A small dredging crawler drives each rubber track with one toothed wheel, which runs in sand and mud.

- Track: pitch 52.5 mm, with drive windows 30 mm long and 16 mm across. Its carcass is 20 mm thick, and its pitch line lies 13 mm outside the inner face.
- The inner face must wrap at a radius of 104 mm, as on the idler.
- Guide horns stand inside the track, 20 mm apart across the middle plane.
- Hub: a 46 mm spigot and four M10 bolts on a 76 mm circle. Flanges 100 mm across clamp the wheel from both sides.
- Torque is 450 N·m in work and 680 N·m at stall, both ways.
- Mud must not pack between wheel and track.
- 120 a year.

The pitch line runs at 117 mm radius, and 2π x 117 / 52.5 gives 14 teeth. The job is flat and abrasive, so I laser-cut the wheel from 12 mm wear steel of 450 HB, which needs no hardening afterwards. In the 16 mm windows that leaves 2 mm each side, and 4 mm to the guide horns.

The track rests on a disc of 103.8 mm radius. Each tooth is 26 mm wide there, 2 mm short of the window at each end, and narrows to a rounded tip so that it enters cleanly. The tip, at 122 mm, stays inside the carcass.

Stall is 5.8 kN at the pitch line. On one tooth alone that bends its root to 56 MPa. Seven 32 mm holes let mud through. They begin 8 mm outside the hub's flange.

The part in CadQuery (millimetres):

```python
"""Sprocket."""

import cadquery as cq

TEETH = 14
TRACK_IN = 104
SPROCKET_T = 12
PILOT_D = 46
HUB_BOLTS = 76


result = (
    cq.Workplane("XY")
    .circle(TRACK_IN - 0.2)
    .circle(PILOT_D / 2 + 0.1)
    .polarArray(HUB_BOLTS / 2, 0, 360, 4)
    .circle(5.5)
    .polarArray(74, 90, 360, 7)
    .circle(16)
    .extrude(SPROCKET_T)
)

tooth = (
    cq.Workplane("XY")
    .polyline([(95, -14), (TRACK_IN, -13), (122, -6), (122, 6), (TRACK_IN, 13), (95, 14)])
    .close()
    .extrude(SPROCKET_T)
    .edges("|Z and >X")
    .fillet(4)
)
for k in range(TEETH):
    result = result.union(tooth.rotate((0, 0, 0), (0, 0, 1), 90 + k * 360 / TEETH))
```
